Job: join one end of a robot's tubular front bumper to its body, so that the bumper can be taken off. There are two ends per robot, 100 a year. Datum: midway between two M8 threads in the body, which stand one above the other, 74 mm apart. A steel hoop of 18 × 2 mm tube meets the piece square on. The axes of its two ends lie 21 mm outboard of the threads, 42 mm above and below the datum. A side loop of the same tube, welded to the hoop, reaches 102 mm further outboard. The body's front is flat only to about 21 mm outboard at the lower end, and then bends away rearward. Worst load: the robot drives the outer end of a side loop into a post with its full thrust, 1.45 kN straight back, all on one hoop. It lives outdoors in mud and rain, and hands touch it.

The tube ends stand at the edge of the flat body panel, so I let the piece carry the whole push by bending, as if nothing supported it there. The post meets the loop 102 mm outboard of the tube ends, so the lever from the threads is 123 mm, and 1,450 N × 123 mm is 178 N m. Across the bolt line, with both holes taken out, 94 mm of plate is left. At 5 mm thick that would give 455 MPa, nearly twice S235's yield of 235 MPa, so the plate is 8 mm thick, which brings the stress down to 178 MPa.

The screws are M8 × 20, since M8 × 16 would pass plate and 2 mm body panel with only 6 mm left for the thread. Bare, they would end flush with the back of the 10 mm thread. The end of a frame tube stands right behind the lower one, and a screw slightly over length would jam there before it clamps. A hardened washer, 1.6 mm thick, under each head keeps them clear and leaves 8.4 mm in the thread.

It is a plain laser-cut plate, 45 × 112 mm with 10 mm corners. The hoop is welded to it, and tube and plate are coated together. The outline leaves at least 4 mm round the tubes for the weld. Two 9 mm holes take the M8 screws, whose washers, 16 mm across, stay 4.6 mm from the tubes, before the weld. Behind each tube end is a 5 mm hole; without it, air shut in the hoop would blow through the closing weld. Tumbling breaks the edges before welding.

The model, in FreeCAD:

```python
"""Bumper plate. Its origin lies midway between the bolts."""

import FreeCAD as App
import Part
from FreeCAD import Vector

CLEAR = {2.5: 2.9, 3: 3.4, 4: 4.5, 5: 5.5, 6: 6.6, 8: 9}
BUMPER_X = 178
BUMPER_SPAN = 84
BUMPER_PLATE, BUMPER_BOLT_X, BUMPER_BOLT_PITCH = 8, 157, 74

hoop = BUMPER_X - BUMPER_BOLT_X
length, width = hoop + 24, BUMPER_SPAN + 28
part = Part.makeBox(length, width, BUMPER_PLATE,
                    Vector(hoop / 2 + 1 - length / 2, -width / 2, 0))
corners = [e for e in part.Edges if e.BoundBox.ZLength > BUMPER_PLATE / 2]
part = part.makeFillet(10, corners)

holes = []
for side in (-1, 1):
    holes.append(Part.makeCylinder(CLEAR[8] / 2, BUMPER_PLATE + 2,
                                   Vector(0, side * BUMPER_BOLT_PITCH / 2, -1)))
    # vents the tube for welding
    holes.append(Part.makeCylinder(2.5, BUMPER_PLATE + 2,
                                   Vector(hoop, side * BUMPER_SPAN / 2, -1)))

result = part.cut(holes)
Part.show(result)
```
